For a robot's shoulder we need the fixed member that holds four planet gears in front of a worm gearbox. One a year.

Zero is the gearbox's face, which is 80 wide. It has a spigot 55 × 2 and four M6 threads, 12 deep, on a 65 circle at 45°. The gearbox's turning hollow shaft, 25 in diameter, stands out to 3.5, and an 18.6 sun gear follows it. The planets turn on hardened 8 m6 × 20 pins on a 40 circle at 0, 90, 180 and 270°. Planets and the turning ring gear both begin at 12, and nothing fixed may touch them.

At the peak it holds back 113 N m. One pin may carry a quarter more than its share, with the load's middle at 17.3. The space is packed with grease.

The worst pin sees 113/(4 × 0.020) × 1.25 = 1.8 kN, and it sticks out from one side only, so its seat matters most. I use all the depth there is. The disc ends at 11.5, half a millimetre short of the gears, which leaves 9.3 mm of hole behind a recess for the spigot. The chamfer that leads the pin in takes 1.6 mm of that, so 7.7 mm bears. Direct load and tilting together press about 240 MPa into it, half of what 7075-T6 yields at. That is why this is 7075 and not a softer alloy.

It is turned, then drilled and reamed. The pin holes are 7.98 H7, so the pins press in. The recess fits the 55 spigot, which centres the gears on the shaft, and a 26 bore clears the turning parts.

The four M6 heads must not reach the ring gear, so they sink 6 mm, flush with the face. An outside of 78 leaves 1 mm round those counterbores and stays within the gearbox's width. Each screw holds 113/(4 × 0.0325) = 870 N by friction.

The part in build123d (millimetres):

```python
"""Planet carrier. z runs outward from the gearbox's middle; the gearbox's face is at z = 28."""

from functools import cache
from build123d import *

CLEAR = {3: 3.4, 4: 4.5, 5: 5.5, 6: 6.6, 8: 9}  # clearance holes
END_PLAY = 0.2
FLOAT = 0.5
WORMS = {30: (30, 40, 57, 40, 28, 14, 55, 65, (54, 44), 55, 55, 47, 4), 40: (40, 50, 71.5, 50, 35.5, 18, 60, 75, (70, 60), 70, 70, 57, 5)}
SPIGOT_H = 2
_, WORM_FOOT, WORM_TOP, WORM_HALF_L, WORM_FACE, JOINT_D, WORM_SPIGOT, WORM_CIRCLE, WORM_FEET, *_ = WORMS[30]
STAGE_MODULE = 1
SUN_TEETH = 16
PLANET_TEETH = 24
PLANETS = 4
PLANET_CIRCLE = STAGE_MODULE * (SUN_TEETH + PLANET_TEETH)
STAGE_X = 40
CARRIER_D, CARRIER_BORE, CARRIER_SINK = 78, 26, 6
PLANET_PIN = (8, 20)
PIN_SEAT = PLANET_PIN[0] - 0.02
CARRIER_X = WORM_FACE + SPIGOT_H + END_PLAY
CARRIER_END = STAGE_X - FLOAT
DOWN = (Align.CENTER, Align.CENTER, Align.MAX)
CUT = Mode.SUBTRACT


def polar(r, angle):
    return Vector(r, 0).rotate(Axis.Z, angle)


def circle_of(d, count, start=0):
    return [tuple(polar(d / 2, start + k * 360 / count))[:2] for k in range(count)]


def above(points, z):
    """Mouths of holes, or seats of screws, that face up."""
    return [Pos(x, y, z) for x, y, *_ in points]


def drill(places, d, depth):
    with Locations(*places):
        Cylinder(d / 2, depth, align=DOWN, mode=CUT)


def through(points, d, z=0):
    with Locations(*above(points, z)):
        Hole(d / 2)


def section(outside, inside=(), start=0, edge=0.5):
    """Half the section of a turned piece from its steps (diameter, where it ends), outer corners chamfered."""
    def steps(rows):
        ends = [start, *(z for _, z in rows)]
        return [Vector(d / 2, 0, z) for k, (d, _) in enumerate(rows) for z in ends[k:k + 2]]
    sharp, points = steps(outside) + steps(inside or [(0, outside[-1][1])])[::-1], []
    for before, here, after in zip(sharp[-1:] + sharp, sharp, sharp[1:] + sharp[:1]):
        a, b = before - here, after - here
        size = min(edge, 0.4 * a.length, 0.4 * b.length)
        points += [here + a.normalized() * size, here + b.normalized() * size] if here.X and a.cross(b).Y > 0 and size > 0.25 else [here]
    return Face(Wire.make_polygon(points))


@cache
def make_planet_carrier():
    with BuildPart() as carrier:
        revolve(section([(CARRIER_D, CARRIER_END)], [(WORM_SPIGOT, CARRIER_X), (CARRIER_BORE, CARRIER_END)], WORM_FACE, 0.4), Axis.Z)
        through(circle_of(WORM_CIRCLE, 4, 45), CLEAR[6])
        drill(above(circle_of(WORM_CIRCLE, 4, 45), CARRIER_END), 11, CARRIER_SINK)
        through(circle_of(PLANET_CIRCLE, PLANETS), PIN_SEAT)
    return carrier.part


result = make_planet_carrier()
```
